This plate fills a door's window round a switch handle and carries interlock parts. From the unit's corner: x right, y rearward, z up.

Window: x 0.75 to 51.25, z 21.25 to 201.25, edge at y -11.5. M4 nuts in a frame face at y 2: (14, 24.5), (28.4, 24.5), (28.4, 34.5), (20, 185), (44, 185). A legend plate, 54.8 x 184.3 x 0.5, is glued on the front over the screws. Handle and hasp pass at x 4 to 9.5, z 42 to 159.

A door hook turns at y -3.5 to -1 on a 6.2 shank at (37, 51). Its tail needs stops at (19.4, 33.1) and (21.6, 68.1); the door pulls it forward with 520 N. A spring peg goes at (51.5, 68), and another spring, the door pawl's, seats at (44.2, 82), where the pawl's pin also needs a stop at y -1.2.

The pawl's locking tooth, y 4.5 to 7, top at z 100, is forced up with 420 N by a cam at x 24.5 to 27. 3,000 yearly.

Bosses, stops and bearing pads all stand on one side of a thin plate, so one die casting in A380 aluminium replaces many fitted pieces. It is parted at the back, with draft on walls, bosses and ribs, and painted.

The plate is 60 x 189.5 mm, overlapping the window by almost 5 mm all round. Its wall is 2 mm, with a 1.5 mm rim that ends 1 mm behind the window's edge. The handle slot is 7 x 134 mm.

Five bosses reach back 9 mm to the frame face, drilled and countersunk from the front. Pads in front of the hook fill the space up to 0.2 mm from it and run to the three lower screws, so the 520 N goes there and not into the bare wall.

Two ribs stand just above the tooth, at x 21.8 and 29.7. The cam passes between them, and they take the 420 N lengthwise. Small round posts form the hook's stops and the spring seats, one of which also stops the pawl.

CAD program (CadQuery, mm):

```python
"""Face plate."""

from math import atan2, cos, degrees, radians, sin, tan
import cadquery as cq


def turn(p, angle, about=(0, 0)):
    s, c, u, v = sin(radians(angle)), cos(radians(angle)), p[0] - about[0], p[1] - about[1]
    return (about[0] + u * c - v * s, about[1] + u * s + v * c)


def plus(p, q):
    return (p[0] + q[0], p[1] + q[1])


def radial(r, angle, about=(0, 0)):
    return plus(turn((r, 0), angle), about)


def heading(p, q):
    return degrees(atan2(q[1] - p[1], q[0] - p[0]))


LINK = 2.5
CLEAR = {4: 4.5, 5: 5.5, 6: 6.6}                        # holes for screws
SHANK_HOLE = 6.5
PEG_D = 3
PAWL_AT = (8.5, 53)
PAWL_SWING = 13
PAWL_TOOTH = (7, 93, 100)                               # y of its back, z from and to
PAWL_RIBS = (21.8, 29.7)                                # x
PAWL_TAB = (9, 73, 89, 60.5)                            # y, z from and to, tip x
PAWL_POST, PAWL_PIN = (44.2, 82), 6                     # x, z of its spring; the length of the pin that seats it
FRAME_FRONT = 2
FACE = (-4, 56, 16.5, 206)                              # x, x, z, z
FACE_FRONT, FACE_BACK, FACE_RIM, FACE_RIM_H = -9, -7, 2.2, 1.5
FACE_SLOT = (3.7, 10.7, 35, 169)
FACE_SCREWS, FACE_SINK = [(14, 24.5), (28.4, 24.5), (28.4, 34.5), (20, 185), (44, 185)], 9.2  # countersunk under the legend plate
FACE_PADS = [(7, 55.3, 18, 33), (13, 55.3, 18, 75)]     # they back the door hook, and lead its pull to the screws
HOOK_AT, HOOK_Y, HOOK_OPEN, HOOK_OVER = (37, 51), -3.5, 50, 12  # x, z
HOOK_TAIL = radial(22, 211)
HOOK_TAIL_R = 4.2
HOOK_POST = (51.5, 68)
HOOK_POST_TOP = HOOK_Y + LINK


def drafted(a, b, u0, u1, v0, v1, draft, r=0):
    """A moulded block or pocket that has these sizes in x and z and corners of radius r at y = a, and narrows toward b."""
    plane = cq.Plane(origin=((u0 + u1) / 2, a, (v0 + v1) / 2), xDir=(1, 0, 0), normal=(0, b - a, 0))
    sketch = cq.Sketch().rect(u1 - u0, v1 - v0)
    if r:
        sketch = sketch.vertices().fillet(r)
    return cq.Workplane(plane).placeSketch(sketch).extrude(abs(b - a), taper=draft)


def bosses(top, d, centres, draft=2):
    """Moulded bosses on the back, d across at the foot, that narrow toward the top."""
    h = top - FACE_BACK
    return cq.Workplane("XY").newObject([
        cq.Solid.makeCone(d / 2, d / 2 - h * tan(radians(draft)), h, cq.Vector(x, FACE_BACK, z), cq.Vector(0, 1, 0))
        for x, z in centres
    ])


def front(y):
    """A workplane in (x, z) that looks out of the front; its holes run toward the back."""
    return cq.Workplane("XZ", origin=(0, y, 0))


x0, x1, z0, z1 = FACE
rim = FACE_FRONT - FACE_RIM_H
stops = [plus(radial(HOOK_TAIL_R + 2.5, heading((0, 0), HOOK_TAIL) + a + side, turn(HOOK_TAIL, a)), HOOK_AT) for a, side in ((0, 70), (-HOOK_OPEN - HOOK_OVER, -90))]
pawl_stop = turn((PAWL_TAB[0] + LINK - PAWL_PIN, PAWL_POST[1] + PEG_D / 2 - 0.2), PAWL_SWING, PAWL_AT)[0]
(back, _, crown), half, pad, end = PAWL_TOOTH, 1.2, FACE_BACK + 0.7, 155

# ribs: they take the handle's force off the door pawl
left, right = [drafted(pad, back, x - half, x + half, crown + 0.2, end, draft=1.5, r=0.9) for x in PAWL_RIBS]
slope = (
    cq.Workplane("YZ", origin=(x0, 0, 0))
    .polyline([(back, crown + 8), (back, end), (pad + 1.5, end)])
    .close()
    .extrude(x1 - x0)
)
ribs = (
    left.union(right)
    .cut(slope)
    .union(drafted(FACE_BACK, pad, 15, 40, 68, 178, draft=60, r=4))
    .edges(cq.selectors.BoxSelector(
        (PAWL_RIBS[0] - 2, pad - 0.01, crown - 1),
        (PAWL_RIBS[1] + 2, pad + 0.01, end + 1),
    ))
    .fillet(0.6)
)

p = drafted(FACE_BACK, rim, *FACE, draft=3, r=3.5).faces("<Y").edges().fillet(1)
p = p.cut(drafted(rim, FACE_FRONT, x0 + FACE_RIM, x1 - FACE_RIM, z0 + FACE_RIM, z1 - FACE_RIM, draft=3))

# pads, bosses and stops on the back
for box in FACE_PADS:
    p = p.union(drafted(FACE_BACK, HOOK_Y - 0.2, *box, draft=10, r=4))
p = p.edges(cq.selectors.BoxSelector((6.9, FACE_BACK - 0.01, 17.9), (55.4, FACE_BACK + 0.01, 75.1))).fillet(0.6)
p = p.cut(drafted(FACE_BACK, FACE_FRONT, *FACE_SLOT, draft=2))
p = (
    p.union(bosses(FRAME_FRONT, 9, FACE_SCREWS))
    .union(bosses(HOOK_Y + 4, 5.15, stops))
    .union(bosses(HOOK_POST_TOP, 7, [HOOK_POST]))
    .union(bosses(pawl_stop, 3, [PAWL_POST]))
)
# the feet that are full circles
p = (
    p.edges("%CIRCLE")
    .filter(lambda e: len(e.Vertices()) == 1 and any(abs(e.Center().y - y) < 0.01 for y in (FACE_BACK, HOOK_Y - 0.2)))
    .fillet(0.5)
)
p = p.union(ribs)

p = p.copyWorkplane(front(HOOK_Y - 1)).pushPoints([HOOK_POST]).hole(PEG_D)
p = p.copyWorkplane(front(FACE_FRONT)).pushPoints(FACE_SCREWS).cskHole(CLEAR[4], FACE_SINK, 90)
p = p.copyWorkplane(front(FACE_FRONT)).pushPoints([HOOK_AT]).hole(SHANK_HOLE)

result = p
```
